A fixed axle is needed for a small pinion that swings through 80° at up to 120 cycles a minute, in 1,500 grippers a year. Taking the floor of the pinion's pocket as datum, the aluminium body has a 6 mm H7 hole reaching 9 mm down, chamfered 0.3 mm at its mouth and full size to 8.4 mm, with a knock-out hole beneath; above the floor stands a bronze bush, 6 mm in bore and 10 mm long, to be kept in place by a 6 x 0.7 circlip with 0.2 mm of play, and moving parts pass 18.6 mm up. When a jaw is blocked, both racks push the pinion the same way with 510 N in all, 5.5 mm above the floor.

The axle is a cantilever with a press fit at one end and a bearing at the other, so it has two diameters. The foot is 6.025 mm and grips the hole. The journal is 5.985 mm, which gives the bush 0.015 mm of play and lets it slide on freely.

At the mouth of the hole the bending stress is 510 × 5.8 / 21 = 141 MPa. Bearing steel 100Cr6 carries that easily and, once hardened, wears well against bronze. The pin is turned, hardened and plunge ground to both diameters.

The circlip groove starts 10.2 mm above the floor, beyond the bush and its play, where no bending load reaches it. The pin ends 13 mm up, clear of the moving parts. Both ends taper over 0.8 mm, to start the press fit and to lead the bush on.

The model, in CadQuery:

```python
"""Pinion pin, its foot on z = 0; the floor of the pinion's pocket is at z = 9."""

import math
import cadquery as cq

LEAD_ANGLE = 30
AXLE_HOLE_D = 6
AXLE_HOLE_DEPTH = 9
EDGE = 0.3
PINION_W = 9
BUSH_FLANGE_T = 1
AXLE_L, AXLE_FOOT_D, JOURNAL_D, AXLE_LEAD = 22, 6.025, 5.985, 0.8
CLIP_GROOVE_D, CLIP_GROOVE_W, CLIP_PLAY = 5.7, 0.8, 0.2  # groove for DIN 471 6 x 0.7
CLIP_Z = AXLE_HOLE_DEPTH + BUSH_FLANGE_T + PINION_W + CLIP_PLAY


def tan(degrees):
    return math.tan(math.radians(degrees))


foot, journal = AXLE_FOOT_D / 2, JOURNAL_D / 2
pin = (
    cq.Workplane("XZ")
    .polyline([
        (0, 0), (foot - AXLE_LEAD * tan(LEAD_ANGLE), 0), (foot, AXLE_LEAD), (foot, AXLE_HOLE_DEPTH - EDGE), (journal, AXLE_HOLE_DEPTH - EDGE),
        (journal, AXLE_L - AXLE_LEAD), (journal - AXLE_LEAD * tan(LEAD_ANGLE), AXLE_L), (0, AXLE_L),
    ])
    .close()
    .revolve(360, (0, 0, 0), (0, 1, 0))
)
clip_groove = (
    cq.Workplane("XY", origin=(0, 0, CLIP_Z))
    .circle(AXLE_HOLE_D)
    .circle(CLIP_GROOVE_D / 2)
    .extrude(CLIP_GROOVE_W)
)

result = pin.cut(clip_groove)
```
